A driven and steered wheel for 400 kg needs its running surface, on an aluminium rim 160 mm in diameter and 70 mm wide. The frame arches over the wheel at a radius of 102 mm from the axle, and a 158 mm dome that turns beside the rim must clear the floor by at least 15 mm. The wheel turns at 140 rpm and must travel at 1.25 m/s or more, drives and brakes with up to 180 N m, takes 1.2 kN sideways and often turns on the spot, on hard floors that are dusty or washed; plan for 400 a year.

The dome asks for a diameter of at least 188 mm, and the arch allows less than 204. I take 198 mm: the dome clears the floor by 20 mm, the arch clears the tread by 3, and the wheel travels at π × 0.198 × 140 / 60 = 1.45 m/s.

That leaves a 19 mm layer of polyurethane, 93 Shore A, cured directly on the blasted and primed rim. The bond needs no grooves or lips. The floor pushes with 180 / 0.099 = 1,820 N along the tread and 1,200 N across it, together 2,180 N, and this passes through the bond just above the contact. Over some 40 mm of the circumference, about twice the layer's thickness, and the full 70 mm of width, that is 2,180 / 2,800 = 0.8 MPa; a sound bond holds several.

The tread uses the rim's full 70 mm. Its edges have a 5 mm radius, which leaves 60 mm of flat tread and a line load of 3,924 / 60 = 65 N/mm.

CAD program (CadQuery, mm):

```python
"""A tyre."""

import cadquery as cq

A_TYRE_D, A_TREAD, A_RIM_D = 198, 70, 160
A_SHOULDER_R = 5

tyre = (
    cq.Workplane("XY")
    .cylinder(A_TREAD, A_TYRE_D / 2)
    .edges("%CIRCLE")
    .fillet(A_SHOULDER_R)
    .faces(">Z")
    .workplane()
    .hole(A_RIM_D)
)

result = tyre
```
